Design the lower fork bar of a 3,500 kg forklift's carriage, to ISO 2328 class 3B. 120 a year.

Heights are from the underside of the forks.

- Forks: two, 125 wide. They bear on the bar's front face and hook behind a lip along its lower edge, at height 203. The lip is 21.5 thick with a 20° flank. Forks slide along the bar, and must come off near the middle without taking the carriage apart.
- Carriage: two upright cheeks behind the bar, outer faces 470 apart.
- Backrest: posts at both ends, 1,120 apart inside, each with two M16 bolts at heights 248 and 286.
- A load sensor on top, in the middle: two M6 screws 48 apart, with its foot at height 330.

Under the rated load each fork presses back on the bar with about 23 kN. It may stand right at the bar's end.

The worst case is a fork at the bar's end. Its middle is then 262 mm outside the cheek, and 23 kN gives 6.0 kN m. A bar 44.45 mm thick and 108 mm high above the lip has 35,500 mm³, so it sees 170 MPa. S355 this thick yields at 335 MPa, so that is just over half, and the bar holds with a factor of nearly 2.

I saw the bar from 127 x 44.45 mm flat stock, 1,120 mm long, and mill the lip out of its lower 19 mm. The hooks then pull on solid metal and not on a weld. The front face stays flat for the forks.

In the middle the lip is milled away over 140 mm. A 125 mm fork passes there with 7.5 mm to spare on each side.

Each end has two blind M16 threads for a backrest post, and the top edge has two M6 threads for the sensor. All are tapped in a jig.

The part in OpenSCAD (millimetres):

```openscad
/* Lower bar. Drawn upside down, with its lip up; a fork comes off at the gap.
The front face is at x = 0, and z = 0 is at height 276 over the underside of the forks. */

$fn = 96;
eps = 1;

PITCH = [[6, 1], [16, 2]];
SIDES = [-1, 1];  // copy 1 is on the right, copy 2 on the left

BAR_T = 44.45;
BAR_H = 107.95;
BAR_HALF = 560;
LIP_H = 19.05;
LIP_T = 21.5;
LIP_FLANK = tan(20);
REMOVAL_GAP = 140;
BAR_SECTION = [
    [0, -BAR_H / 2],
    [0, BAR_H / 2 + LIP_H],
    [-LIP_T, BAR_H / 2 + LIP_H],
    [-LIP_T - LIP_H * LIP_FLANK, BAR_H / 2],
    [-BAR_T, BAR_H / 2],
    [-BAR_T, -BAR_H / 2]
];  // the lip is one with the bar
BACKREST_BOLTS_Z = [28, -10];
LOAD_SENSOR = [30, 30, 32];

// Blind thread from z = 0 down: tapped depth deep, drilled three pitches further.
module blind_tap(d, depth) {
    pitch = lookup(d, PITCH);
    core = (d - pitch) / 2;
    bottom = depth + 3 * pitch;
    rotate_extrude()
        polygon([
            [0, eps], [d / 2, eps], [d / 2, -depth], [core, -depth],
            [core, -bottom], [0, -bottom - 0.6 * core]
        ]);
}

difference() {
    rotate([90, 0, 0])
        linear_extrude(height = 2 * BAR_HALF, center = true)
            polygon(BAR_SECTION);

    // removal gap in the lip
    translate([-BAR_T - eps, -REMOVAL_GAP / 2, BAR_H / 2])
        cube([BAR_T + 2 * eps, REMOVAL_GAP, LIP_H + eps]);

    // backrest bolts, in the ends
    for (z = BACKREST_BOLTS_Z, s = SIDES)
        translate([-BAR_T / 2, s * BAR_HALF, z])
            rotate([-90 * s, 0, 0])
                blind_tap(16, 30);

    // the two screws of the load sensor
    for (s = SIDES)
        translate([-BAR_T / 2, s * (LOAD_SENSOR[0] / 2 + 9), -BAR_H / 2])
            rotate([180, 0, 0])
                blind_tap(6, 12);
}
```
